Three slanted openings in the left side of a toy pistol glow red when it fires, lit by lamps behind them. One piece should fill all three from inside.

Datum: the centre of the rear opening, u forward, v up. The openings are centred at u 0, 14.1 and 28.2. Each is 16 mm long and 4.3 mm wide with round ends, its long axis at 59° to u, upper end forward. They are cut square to the pistol's seam plane, but the wall they pierce is a sloping facet: going down, it falls toward the seam by 0.319 mm per mm. The wall is 2 mm thick. The flat of the facet runs from v -7.1 to v +8.9, and the piece must stay within it.

Children's fingers press on it. It is cemented in place. Make 60,000 a year.

Red polycarbonate lets the lamps through and stands knocks, and one moulding saves fitting three small bars by hand.

The base is a plate of 42.2 x 15.9 mm, about 1.2 mm thick, that follows the facet's slope and lies flat on the wall's inner face. The wall between neighbouring openings is 14.1 x sin 59° - 4.3 = 7.8 mm wide, enough for cement well away from the visible red. The openings reach down to v -7.16, as (16 - 4.3) / 2 x sin 59° + 4.3 / 2 = 7.16, but the flat ends at v -7.1, and on the wall's inner face 0.3 mm higher, at v -6.8. A plate that stopped there would leave the last 0.4 mm of each opening with nothing behind it, and lamplight would leak past the bar's tip. So the plate runs from v -8.0 to +7.9, which is 0.8 mm past the openings' lower tips. Its lowest 0.9 mm lies past the flat, which the brief rules out, but no plate within the flat can fully back openings that reach past it. The strip strikes nothing: below v -6.8 the inner face runs parallel to the seam while the plate goes on falling toward it, so that the plate's edge hangs (8.0 - 6.8) x 0.319 = 0.4 mm clear of the wall. The lead engineer must decide whether this strip may stand past the flat.

Three bars rise from it into the openings. They stand square to the seam plane, not to the plate, because the openings run that way; bars square to the slope would jam. Each is at least 0.15 mm smaller all round and stops 0.3 mm below the outer face, so a finger presses mainly on the wall round it.

The bars, 1.8 mm high, and the plate's edges would drag in the mould if they had no draft, so they narrow by 1° toward the outer face. From its lower tip to its upper end a bar climbs 6.4 mm with the slope, so the draft takes up to 6.4 x tan 1° = 0.11 mm off a side. The gap round it grows from 0.15 to 0.26 mm, with red plate behind it everywhere.

The part in CadQuery (millimetres):

```python
"""Left slant window, drawn where it sits in the pistol: x = u + 156.1, y = v - 14.9. z = 0 is the seam plane, and the outer face looks toward -z."""

import math
import cadquery as cq

EDGE_DRAFT = 1  # this part's bars and plate edges, which narrow toward the outer face
GAP = 0.15  # between mouldings that lie in one another
BEYOND = 30  # higher than any face of this part
WALL = 2
SIDE = 16
CREASE_Y = -6
CREASE_Z = 21.1
FACET_FOOT = -22
UNDER_SLOPE = (CREASE_Z - SIDE) / (CREASE_Y - FACET_FOOT)
SLANT_AT, SLANT_PITCH, SLANT_LONG, SLANT_WIDE, SLANT_ANGLE = (156.1, -14.9), 14.1, 16, 4.3, 59
PANE = 1.2
BAR_FOOT, PLATE_FOOT = 13.8, 12.3  # where the drafts begin: inside the plate at the bars' lower tips, and just under the plate's lower edge


def over_slope(y, z, slope):
    """All that lies above the plane along x through (y, z) that rises by slope with y."""
    return (
        cq.Workplane("YZ", origin=(-20, 0, 0))
        .polyline([(y - 40, z - 40 * slope), (y + 40, z + 40 * slope), (y + 40, z + 60), (y - 40, z + 60)])
        .close()
        .extrude(270)
    )


def lower_facet(depth=0.0):
    return over_slope(CREASE_Y, CREASE_Z - depth * math.hypot(1, UNDER_SLOPE), UNDER_SLOPE)


def slants(grow, z0, z1):
    return (
        cq.Workplane("XY", origin=(0, 0, z0))
        .pushPoints([(SLANT_AT[0] + k * SLANT_PITCH, SLANT_AT[1]) for k in range(3)])
        .slot2D(SLANT_LONG + 2 * grow, SLANT_WIDE + 2 * grow, SLANT_ANGLE)
        .extrude(z1 - z0, taper=EDGE_DRAFT)
    )


outline = cq.Sketch().rect(2 * SLANT_PITCH + 14, 16).vertices().fillet(1.5)
plate = (
    cq.Workplane("XY", origin=(SLANT_AT[0] + SLANT_PITCH, SLANT_AT[1], PLATE_FOOT))
    .placeSketch(outline)
    .extrude(BEYOND - PLATE_FOOT, taper=EDGE_DRAFT)
    .cut(lower_facet(WALL + 0.03))
)
bars = slants(-GAP, BAR_FOOT, BEYOND).cut(lower_facet(0.3))
window = plate.union(bars).intersect(lower_facet(WALL + PANE)).mirror("XY")

result = window
```
